Between a hoist and the crossed roller ring that lets it turn by 5 degrees each way, this part bridges a gap of 21 mm and keeps the two on one axis. Below lies a plate 10 mm thick with a 50 mm bore, above it the ring's inner race with a 55 mm bore and eight M5 threads on a 65 mm circle, whose screws come up through the plate; a sheet lid on the plate leaves an opening of 80 mm. The hoist can pull down with 1,300 N and turn with 18 N m, it rides at the end of a slide in a cleanroom, where each gram adds to the tipping moment, and 300 vehicles a year need one each.

The part is round, with two centring faces that must share an axis, so it is turned, from 6061 bar.

A spigot of 49.95 mm enters the plate and one of 54.95 mm enters the ring. Each is 4 mm long and has 0.05 mm of play, enough to centre the hoist and still go together by hand. The body between them is 21 mm high and 76 mm in diameter. That leaves 2.75 mm of metal outside the screw holes and 2 mm of air to the lid.

Eight 5.5 mm holes let the long screws pass, so one set clamps plate, hub and ring together. The torque puts 18/0.0325/8 = 69 N on each screw's place, which friction between the clamped faces carries.

Nothing has to pass through the middle. The 42 mm bore is there for mass: it takes out 40 cm³, or 108 g, and leaves 4 mm of wall in the smaller spigot.

CAD program (FreeCAD, mm):

```python
"""Turning hub."""

import FreeCAD as App
import Part
from FreeCAD import Vector
from math import cos, radians, sin


def polar(radius, angle, about=(0, 0)):
    return (about[0] + radius * cos(radians(angle)), about[1] + radius * sin(radians(angle)))


def circle_of(count, diameter, start=0, about=(0, 0)):
    return [polar(diameter / 2, start + k * 360 / count, about) for k in range(count)]


CLEAR = {3: 3.4, 4: 4.5, 5: 5.5, 6: 6.6}
GUIDE_H = {9: 10, 15: 16}
TOP_Z = 668
STAGE_T = 12
STAGE_Z = TOP_Z - GUIDE_H[15] - STAGE_T
CARRIAGE_Z = STAGE_Z - GUIDE_H[15] - STAGE_T
RING_H = 15
RING_INNER_HOLES = circle_of(8, 65, 22.5)
RING_Z = CARRIAGE_Z - RING_H
HOIST_PLATE_Z = 566
HOIST_PLATE_T = 10
HUB_SEAT = 50
UP = Vector(0, 0, 1)
CENTRE = [(0, 0)]


def drill(shape, diameter, start, end, points=CENTRE):
    holes = [Part.makeCylinder(diameter / 2, end - start, Vector(x, y, start)) for x, y in points]
    return shape.cut(holes)


def turned(profile):
    """Revolves a profile of (radius, z) about Z."""
    points = [Vector(r, 0, z) for r, z in profile]
    face = Part.Face(Part.makePolygon(points + points[:1]))
    return face.revolve(Vector(0, 0, 0), UP, 360)


def shaft(steps, start, lead_in=0.5):
    """A stepped shaft along Z from (diameter, where it ends), with chamfered ends."""
    profile, z = [], start
    for diameter, end in steps:
        profile += [(diameter / 2, z), (diameter / 2, end)]
        z = end
    first, last = profile[0][0], profile[-1][0]
    return turned([(0, start), (first - lead_in, start), (first, start + lead_in), *profile[1:-1], (last, z - lead_in), (last - lead_in, z), (0, z)])


height = RING_Z - HOIST_PLATE_Z - HOIST_PLATE_T
hub = shaft([(HUB_SEAT - 0.05, 0), (76, height), (54.95, height + 4)], -4)  # spigots into the plate and the ring
hub = drill(hub, 42, -4, height + 4)
hub = drill(hub, CLEAR[5], 0, height, RING_INNER_HOLES)

result = hub
Part.show(result)
```
